A climbing robot's claw can give way at a second joint, so that it settles on uneven bark. This spring pushes it back.

Requirements, measured from the joint's pin:
- 35 N mm or more with the claw on its stop, and no more than 46 N mm after 42 degrees of yield.
- It lives in a barrel of radius 5.7, 3.7 deep, with a window toward the claw.
- The barrel's arbor has radius 3.58 and a 0.7 slot that hooks 150 degrees round the pin's boss at radius 2.4. With the claw on its stop, the strip has bent out of the slot and comes to lie on the arbor 59 degrees on from the claw's middle line, counted the way the claw yields.
- The free end slides on a ramp in the claw, 12 mm out and 0.6 below the claw's middle line, rising outward at 26 degrees.
- Bark dust, dry weather, no lubrication.

Each robot has eight, so 80 are needed a year. The shape wanted is the fitted one at 14 degrees of yield.

Between arbor and barrel there is only 2.1 mm for the coils, so strip thickness decides how many turns fit. With 0.3 mm strip at 0.42 pitch, seven half turns and the last bend end at radius 5.6, just inside the wall.

The width is 3.4, which leaves 0.3 in the barrel's depth. At 45 N mm the stress is 6 × 45 / (3.4 × 0.3²) = 882 MPa, so the spring is wound from hard stainless 301 strip and stress-relieved. About 112 mm of strip works, and 42 degrees of yield add 1,530 × 0.73 / 112 = 10 N mm, within the limit. The first 35 N mm must be wound in: they take 35 × 112 / 1,530 = 2.56 rad, so the free spring is made with its leg unwound 147 degrees from its place on the stop. A spring made to the fitted shape would not push at all at 14 degrees.

The tang enters the arbor straight and curls round the pin's boss, which anchors it without a rivet. The outer end leaves the coil as a plain 11 mm leg, long enough to reach the ramp. Its last bend is worked out so that the tip touches the ramp at 14 degrees.

The model, in build123d:

```python
"""Claw spring part.

The pin's axis is z, and z = 0 the middle of the strip's width. Out of its slot, the strip comes to lie on the arbor at +y. The claw yields anticlockwise:
its middle line stands 31 degrees from +x on its stop, and 45 degrees in the shape built here.
"""

from math import acos, cos, degrees, radians, sin
from build123d import *

CLAW_RISE = 31
SPIRAL_B = dict(width=3.4, thick=0.3, arbor=3.6, pitch=0.42, halves=7, leg=11, torque=35)
HOOK_R = 2.4
HOOK_WRAP = 150
TANG_BEND = 4.5
TANG_SLOT = 0.7
LEG_SEAT, LEG_RAMP = (12, -0.6), 26  # the ramp in the claw that picks up the spring's leg, from the pin and the claw's middle line
YIELDS = {"rest": 0, "part": 14, "full": 29}  # how far a claw has given way, in degrees


def polar(length, angle, start=(0, 0)):
    return (start[0] + length * cos(radians(angle)), start[1] + length * sin(radians(angle)))


def turned(point, angle, shift=(0, 0)):
    x, y = point
    return (shift[0] + x * cos(radians(angle)) - y * sin(radians(angle)), shift[1] + x * sin(radians(angle)) + y * cos(radians(angle)))


def spiral_moves(spec, hand, last):
    """A spiral from the tip of its tang outward, as (length, 0) feeds and (radius, angle) bends; hand 1 winds anticlockwise."""
    first, bend = spec["arbor"] + TANG_SLOT / 2, TANG_BEND * spec["thick"]
    turn = acos((HOOK_R - bend) / (first - bend))
    moves = [(HOOK_R, hand * HOOK_WRAP), ((first - bend) * sin(turn), 0), (bend, hand * degrees(turn))]
    moves += [(first + k * spec["pitch"] / 2, hand * 180) for k in range(spec["halves"])]
    return moves + [(first + spec["halves"] * spec["pitch"] / 2, hand * last), (spec["leg"], 0)]


def strip_ends(moves):
    """Place and heading at the tang's tip, and after each move."""
    (_, wrap), _, (_, turn) = moves[:3]
    tip = 90 - wrap - turn
    ends = [(polar(HOOK_R, tip), tip + (90 if wrap > 0 else -90))]
    for size, angle in moves:
        at, heading = ends[-1]
        left = 90 if angle > 0 else -90
        ends.append((polar(size, heading + angle - left, polar(size, heading + left, at)) if angle else polar(size, heading, at), heading + angle))
    return ends


def strip_path(moves):
    with BuildLine() as path:
        for (size, angle), (at, heading) in zip(moves, strip_ends(moves)):
            JernArc(at, polar(1, heading), size, angle) if angle else PolarLine(at, size, heading)
    return path.wire()


def wound(spec, hand, gap, low, high):
    """The spiral whose last bend, between low and high, brings the tip of its leg to its seat."""
    for _ in range(30):
        last = (low + high) / 2
        low, high = (last, high) if gap(strip_ends(spiral_moves(spec, hand, last))[-1][0]) < 0 else (low, last)
    return spiral_moves(spec, hand, round(last, 1))


def claw_spiral(yielded):
    """The spiral about the pin, with the tip of its leg on the ramp of a claw that has yielded by that angle."""
    ramp = turned(LEG_SEAT, -LEG_RAMP)[1] + SPIRAL_B["thick"] / 2
    return wound(SPIRAL_B, 1, lambda tip: turned(tip, -CLAW_RISE - yielded - LEG_RAMP)[1] - ramp, 30 + yielded, 80 + yielded)


spec = SPIRAL_B
moves = claw_spiral(YIELDS["part"])

(tip, heading), path = strip_ends(moves)[0], strip_path(moves)
with BuildPart() as spring:
    with BuildSketch(Plane(tip, x_dir=(0, 0, 1), z_dir=polar(1, heading))):
        Rectangle(spec["width"], spec["thick"])
    sweep(path=path)

result = spring.part
```
